- Finishes one end of the carrying handle on a 7.4 kg bench instrument and joins it visually to the housing.
- Datum: crown of the aluminium cover, at its end face.
- Below: the cover, crowned to 380 mm radius, and beyond its end a plastic hood whose roof falls at 5° for 38 mm.
- Handle bar: 23 × 7 mm with round edges, centre 28.5 mm above the datum. Its end is cut to a flat tongue with its top at 28.3 mm.
- Under the tongue stands a 25 mm steel standoff. An M5 screw with a 9.5 mm head enters it from above, 8 mm in from the end face, and must hold post and bar together.
- Lifting force: 83 N on the bar, 42 N at each end.
- Handled daily, wiped with alcohol.
- 4,000 a year.

The standoff takes the lifting force into the cover, so the post can be a hollow moulding. It only has to pass 42 N from the tongue to the screw head. A 14 mm boss does that, with 1.7 mm of plastic squeezed between them. I use PA6 with 30% glass, which stands this clamping well, and 2 mm walls.

The base is cut to the cover's crown and the hood's sloping roof, so the post bridges their joint. Its inner face leans 12° and has a window of 23.5 × 8.2 mm for the bar, with a small brow above. The window is cut square to the mould's 13° lean while the bar passes level, so through the 2 mm wall some of its height is lost. At 7.6 mm high only 7.0 mm would stay clear, and the 7 mm bar would have no play; 8.2 mm leaves 0.3 mm above and below the bar.

The mould opens along a 13° lean, and the boss and screw pocket follow that direction. The screw hole is 6.2 mm to leave room for the lean. One slide forms the inner face, brow and window.

The part in build123d (millimetres):

```python
"""Handle post. The datum, the cover's crown at its end face, lies at y = 0, z = 190; the hood is toward -y."""

import math
from build123d import *

top_r = 380
top_z = 190
roof_slope = 5
bar_w, bar_h, bar_z, post_screw_y, post_screw_z = 23, 7, 218.5, 8, 220
brow, brow_z = 1.8, 223  # each post juts out over the bar
tongue_z = 218.3
post_y, post_half, post_lean, post_pull, post_arc, post_wall = 14.5, 24.5, 12, 13, (24, 169, 57), 2
BASE = (Align.CENTER, Align.CENTER, Align.MIN)
FRONT = Rot(90, 0, 0)
BACK = Rot(-90, 0, 0)


def tan(degrees):
    return math.tan(math.radians(degrees))


def box2d(x0, x1, y0, y1, mode=Mode.ADD):
    """Adds a rectangle, given by its edges, to the open sketch."""
    with Locations(((x0 + x1) / 2, (y0 + y1) / 2)):
        Rectangle(abs(x1 - x0), abs(y1 - y0), mode=mode)


def cone(x, z, r, slope, turn=0):
    """A cone along y that has radius r at y = 0 and narrows toward -y."""
    with BuildPart() as part:
        with Locations(Pos(x, 0, z) * FRONT * Rot(0, 0, turn)):
            Cone(r, r - 60 * tan(slope), 60, align=BASE)
    return part.part


def roof(inset=0):
    return cone(0, top_z - top_r, top_r - inset, roof_slope)


def post_form(inset):
    """A post's solid form, or with an inset the room inside it, before its base is fitted to the cover."""
    y, z, r = post_arc
    with BuildPart() as form:
        with BuildSketch(Plane.YZ):
            with Locations((y, z)):
                Circle(r - inset)
            box2d(-90, 90, 0, top_z - 5, Mode.SUBTRACT)
            face = [(post_y - inset + (z - top_z) * tan(post_lean) + out * (not inset), z) for z, out in ((180, 0), (brow_z, 0), (brow_z, brow), (230, brow))]
            Polygon((90, 180), (90, 230), *dict.fromkeys(face[::-1]), align=None, mode=Mode.SUBTRACT)
        extrude(amount=30, both=True)
        for side in (-1, 1):
            split(bisect_by=Plane((side * (post_half - inset), post_y, top_z), z_dir=(-side, 0.15, -0.32)))
    return form.part


def post_seat():
    """The top of cover and hood, on which a post stands."""
    with BuildPart() as seat:
        add(roof())
        with Locations(Pos(0, 0, top_z - top_r) * BACK):
            Cylinder(top_r, 50, align=BASE)
    return seat.part


def leaning(r, z, height):
    """A drafted plug on the post screw's axis that leans the way the mould opens."""
    with BuildPart() as plug:
        for rise in (0, height):
            with BuildSketch(Plane.XY.offset(z + rise)):
                with Locations((0, post_screw_y + rise * tan(post_pull))):
                    Circle(r + rise * tan(1))
        loft()
    return plug.part


window = Pos(0, post_y + (bar_z - top_z) * tan(post_lean) - post_wall / 2, bar_z) * Rot(-post_pull, 0, 0) * BACK

with BuildPart() as room:  # a boss under the screw's head presses on the bar's tongue
    add(post_form(post_wall))
    add(leaning(7, tongue_z, 10), mode=Mode.SUBTRACT)
with BuildPart() as post:
    add(post_form(0))
    fillet([e for e in post.edges() if e.center().Z > top_z and e.length > 10 and abs(e.center().Z - brow_z) > 0.1], 1.2)
    add([post_seat(), room.part, leaning(3.1, tongue_z, 3), leaning(5.5, post_screw_z, 10)], mode=Mode.SUBTRACT)
    with BuildSketch(window):
        SlotOverall(bar_w + 0.5, bar_h + 1.2)  # the bar passes level through this leaning window, which takes up half of the extra height
    extrude(amount=post_wall / 2 + 0.5, both=True, mode=Mode.SUBTRACT)

result = post.part
```
